On a lifting axis this gear turns a gearbox's 21.5 N m at 300 rpm into at least 810 N and 0.75 m/s at a rack with module 2, 20 degrees pressure angle and a right-hand helix of 19.53 degrees (6.667 mm pitch along the rack). It slides onto a 20 mm shaft 32 mm long, up against a 25 mm shoulder, with a 6 x 6 x 28 mm key and an M6 thread in the shaft's end for clamping; measured from that shoulder, the rack's teeth lie 18 to 42 mm away, but a moving beam passes at 40 mm and nothing may touch it. Gear and shaft go in together through a 60 mm bore, the mesh runs open with grease, and our shop, which needs 300 a year, can't grind teeth.

Force sets the upper limit on size. With 25 left-hand teeth the pitch radius is 25 × 6.667 / 2π = 26.5 mm, which gives 810 N and 0.83 m/s; 26 teeth would fall to 780 N. The tip diameter of 57.1 mm passes the 60 mm bore.

The gear is 39 mm long and so ends 1 mm short of the beam. Its teeth are 25 mm wide and share 21 mm with the rack. A 36 mm hub reaches the shoulder. The clamping washer and screw have no room outside, so a recess 28 mm wide and 6.5 mm deep takes them in.

42CrMo4 is turned, broached and hobbed, then the teeth are induction hardened. Since we can't grind flanks, the bore is ground afterwards, with the gear held on its pitch line, so bore and teeth run true. The key presses with 2,150 N on 22 x 2.5 mm, or 39 MPa.

CAD program (CadQuery, mm):

```python
"""Pinion. Its recessed end, next to the beam, lies on z = 0, and the shaft's shoulder on z = 39."""

from math import acos, cos, degrees, pi, radians, sin, tan
import cadquery as cq

EDGE = 0.5  # chamfer on the rim of the hub's end
LEAD_IN = 0.5
MODULE = 2
PRESSURE_ANGLE = 20
TOOTH_PITCH = 20 / 3  # along the rack
HELIX = degrees(acos(pi * MODULE / TOOTH_PITCH))
PINION_TEETH = 25
PINION_FACE = 25
PINION_L = 39
PINION_HUB_D = 36
PINION_HUB_R = 1
PINION_RECESS = (28, 6.5)
BACKLASH = 0.1
KEY = (6, 28)  # DIN 6885 A 6 x 6 x 28
KEYWAY_TO = 12.8
PINION_R = PINION_TEETH * TOOTH_PITCH / (2 * pi)
SHAFT_D = 20


def polar(radius, angle):
    return radius * cos(radians(angle)), radius * sin(radians(angle))


def gear_section(module, teeth, helix=0, shift=0, thinner=0, tip=1, root=1.25):
    """Involute teeth in the plane square to the axis, one of them centred on +x."""
    pitch_r = module * teeth / 2 / cos(radians(helix))
    slope = tan(radians(PRESSURE_ANGLE)) / cos(radians(helix))
    base_r = pitch_r / (1 + slope**2) ** 0.5
    tip_r, root_r = pitch_r + module * (tip + shift), pitch_r - module * (root - shift)
    start_r = max(base_r, root_r)

    def involute(r):
        return tan(acos(base_r / r)) - acos(base_r / r)

    def half(r):
        return degrees(pi / 2 / teeth + (shift * module * slope - thinner / 2) / pitch_r + involute(pitch_r) - involute(max(r, base_r)))

    radii = [start_r + (tip_r - start_r) * (i / 4) ** 1.5 for i in range(5)]
    section = cq.Workplane("XY").moveTo(*polar(root_r, -half(root_r)))
    for a in (360 * i / teeth for i in range(teeth)):
        if root_r < base_r:
            section = section.lineTo(*polar(base_r, a - half(base_r)))
        section = (
            section.spline([polar(r, a - half(r)) for r in radii[1:]], includeCurrent=True)
            .threePointArc(polar(tip_r, a), polar(tip_r, a + half(tip_r)))
            .spline([polar(r, a + half(r)) for r in radii[-2::-1]], includeCurrent=True)
        )
        if root_r < base_r:
            section = section.lineTo(*polar(root_r, a + half(root_r)))
        section = section.threePointArc(polar(root_r, a + 180 / teeth), polar(root_r, a + 360 / teeth - half(root_r)))
    return section.close()


PINION_TWIST = -degrees(tan(radians(HELIX)) / PINION_R)  # degrees a millimetre of face

hub = (
    cq.Workplane("XY", origin=(0, 0, PINION_FACE))
    .circle(PINION_HUB_D / 2)
    .extrude(PINION_L - PINION_FACE)
    .faces(">Z")
    .edges()
    .chamfer(EDGE)
)
recess = cq.Workplane("XY").circle(PINION_RECESS[0] / 2).extrude(PINION_RECESS[1])
keyway = cq.Workplane("XY").box(KEYWAY_TO, KEY[0], PINION_L, centered=(False, True, False))  # DIN 6885 keyway

pinion = (
    gear_section(MODULE, PINION_TEETH, HELIX, thinner=BACKLASH)
    .twistExtrude(PINION_FACE, PINION_TWIST * PINION_FACE)
    .union(hub)
    .edges(cq.selectors.NearestToPointSelector((0, 0, PINION_FACE)))
    .fillet(PINION_HUB_R)
    .cut(recess)
    .faces(">Z")
    .workplane(origin=(0, 0, PINION_L))
    .cskHole(SHAFT_D, SHAFT_D + 2 * LEAD_IN, 90)
    .cut(keyway)
)

result = pinion
```
